A crawler's rear axle drives its front axle through a row of gears in a narrow, greased case. This is the idler in that row; with ten in a crawler, we need 1,000 a year.

It meshes on both sides with gears of module 2, 22 teeth and 20° pressure angle, 10 mm wide, at centres of 44 mm. It turns on a fixed 8 mm pin, on a bronze bush 12 mm outside and 12 mm long that is pressed into it. The case gives it a round space 50 mm across and 13 mm deep.

With a wheel stalled, 30 N m passes along the row: 1.36 kN at each mesh, both pushing the same way on the pin. Normal speed is 25 rpm, in either direction.

Centres of 44 mm and equal neighbours give 22 teeth of module 2. Width and steel are left to settle.

At 10 mm wide a stalled tooth bends with 1,364 / (10 x 2 x 0.33) = 207 MPa, which is modest. The contact pressure decides: about 1,180 MPa between two such gears. Soft steel would pit, so the gear is 16MnCr5, hobbed and case-hardened, with its bore ground afterwards.

The bush is 2 mm longer than the gear. Centred, it stands out 1 mm at each face and keeps the teeth off the case's walls. The bore has a 0.4 mm lead-in for pressing it in.

Each tooth is 0.16 mm thinner than the full pitch would give, so a mesh of two such gears has 0.32 mm of play. The row then stays free when its pins stand a little off. The body is a plain disc with no hub or web, which suits hobbing several on one arbor.

The model, in FreeCAD:

```python
"""Idler gear."""

import math
import FreeCAD as App
import Part
from FreeCAD import Vector

LEAD_IN = 0.4
GEAR_M = 2
GEAR_TEETH = 22
GEAR_W = 10
GEAR_PLAY = 0.16
IDLER_BUSH = (8, 12, 12)


def spur_flank(module, teeth, play):
    """Root, start, middle and tip of an involute flank of 20 degrees, as radius and angle from the tooth's middle."""
    pitch = module * teeth / 2
    base, root, tip = pitch * math.cos(math.radians(20)), pitch - 1.25 * module, pitch + module

    def involute(r):
        a = math.acos(min(1.0, base / r))
        return math.tan(a) - a

    def angle(r):
        return (math.pi * module / 2 - play) / (2 * pitch) + involute(pitch) - involute(max(r, base))

    start = max(base, root)
    return [(r, angle(r)) for r in (root, start, (start + tip) / 2, tip)]


def spur(module, teeth, play):
    """The outline of a spur gear, with a tooth on x."""
    root, start, middle, tip = spur_flank(module, teeth, play)

    def at(p, way, k):
        a = 2 * math.pi * k / teeth + way * p[1]
        return Vector(p[0] * math.cos(a), p[0] * math.sin(a), 0)

    edges = []
    for k in range(teeth):
        if start[0] > root[0]:
            edges.append(Part.LineSegment(at(root, -1, k), at(start, -1, k)).toShape())
        edges.append(Part.Arc(at(start, -1, k), at(middle, -1, k), at(tip, -1, k)).toShape())
        edges.append(Part.Arc(at(tip, -1, k), at(tip, 0, k), at(tip, 1, k)).toShape())
        edges.append(Part.Arc(at(tip, 1, k), at(middle, 1, k), at(start, 1, k)).toShape())
        if start[0] > root[0]:
            edges.append(Part.LineSegment(at(start, 1, k), at(root, 1, k)).toShape())
        edges.append(Part.Arc(at(root, 1, k), at(root, 0, k + 0.5), at(root, -1, k + 1)).toShape())
    return Part.Face(Part.Wire(edges))


def make_idler_gear():
    gear = spur(GEAR_M, GEAR_TEETH, GEAR_PLAY).extrude(Vector(0, 0, GEAR_W))
    r = IDLER_BUSH[1] / 2
    gear = gear.cut(Part.makeCylinder(r, GEAR_W))
    return gear.cut(Part.makeCone(r, r + LEAD_IN, LEAD_IN, Vector(0, 0, GEAR_W - LEAD_IN)))


result = make_idler_gear()
Part.show(result)
```
